- Carries a glue valve on a moving tool plate. The valve comes off for cleaning and must return to the same place.
- Datum: the nozzle's axis, the plate's face and the valve body's underside.
- Valve: 16 wide, its back 21 in front of the plate. M3 threads on the axis, 26 and 46 up, 4 deep and open to the piezo stack's pocket: no screw may reach further in.
- Plate: M4 threads 15 right of the axis, 22 and 47 up. Two 4 mm dowels stand 3.5 out of it, 4 left of the axis, 20 and 53 up.
- The M4 screws must be reachable from the front with the valve in place and its air fitting off.
- Load: valve and filled syringe, under 0.5 kg, moved at up to 500 mm/s.
- Quantity: 300 a year.

The dowels do the locating and the screws only clamp. Two holes reamed 4.02 and 4 deep slip over the pins, 33 mm apart, so the nozzle comes back to its place and angle.

A post as wide as the valve, 16 mm, bridges the 21 to its back. The valve's M3 screws go in from the plate side with their heads sunk 4.5, so they cannot hold the mount off the plate. With 16.5 of grip, a 20 mm screw reaches 3.5 into the valve.

The post stands on a flange 58 wide, 60 high and 8 thick. Its M4 heads sink 4.5 and lie 3.5 mm clear of the post, open to a key from the front.

One 6061-T6 block, milled in two set-ups, gives post and flange without a joint.

CAD program (build123d, mm):

```python
"""Valve mount."""

from build123d import *

RIGHT = (1, 0, 0)
BACK = (0, 1, 0)
FRONT = (0, -1, 0)
CUT = Mode.SUBTRACT
STANDING = (Align.CENTER, Align.CENTER, Align.MIN)


def pm(half, middle=0):
    return (middle - half, middle + half)


def grid(firsts, seconds):
    return [(a, b) for a in firsts for b in seconds]


CLEAR = {2.5: 2.9, 3: 3.4, 4: 4.5, 5: 5.5, 6: 6.6}
COUNTERBORE = {2.5: 5.1, 3: 6.1, 4: 7.8, 5: 9.5, 6: 10.5}
PIN_PRESS = 0.02
TIGHT, SLIP = ({d: round(d + more, 2) for d in (3, 4, 5)} for more in pm(PIN_PRESS))
MOUNT_DOWELS = grid([-4], (20, 53))
MOUNT_GRIP = 3.5  # metal under the heads of the M4 screws that hold the mount
VALVE_Y = -43
MOUNT_T = 8
MOUNT_SCREWS = grid([15], (22, 47))
VALVE_W = 16
VALVE_SPAN = (-12.5, 22)
VALVE_SCREWS = grid([0], (26, 46))
VALVE_SINK = 4.5


def on_y(y, points):
    return [(x, y, z) for x, z in points]


def facing(point, way):
    return Plane(point, x_dir=BACK if way[0] else RIGHT, z_dir=way)


def block(xs, ys, zs, mode=Mode.ADD):
    with Locations((sum(xs) / 2, sum(ys) / 2, sum(zs) / 2)):
        Box(*(abs(b - a) for a, b in (xs, ys, zs)), mode=mode)


def rods(d, points, way, length, mode=Mode.ADD):
    with Locations(*[facing(p, way) for p in points]):
        Cylinder(d / 2, length, align=STANDING, mode=mode)


def holes(d, points, way, depth):
    rods(d, points, way, depth, CUT)


def screw_holes(size, points, way, depth, sink=0):
    holes(CLEAR[size], points, way, depth)
    if sink:
        holes(COUNTERBORE[size], points, way, sink)


def reamed(d, points, way, depth):
    """Blind dowel holes; the drill runs 2 deeper."""
    holes(d, points, way, depth)
    holes(round(d - 0.2, 1), points, way, depth + 2)


reach = -VALVE_Y - VALVE_SPAN[1]
with BuildPart() as mount:
    block(pm(29), (-MOUNT_T, 0), (0, 60))
    block(pm(VALVE_W / 2), (-reach, 0), (0, 60))
    screw_holes(4, on_y(-MOUNT_T, MOUNT_SCREWS), BACK, MOUNT_T, sink=MOUNT_T - MOUNT_GRIP)
    screw_holes(3, on_y(0, VALVE_SCREWS), FRONT, reach, sink=VALVE_SINK)
    reamed(SLIP[4], on_y(0, MOUNT_DOWELS), FRONT, 4)

result = mount.part
```
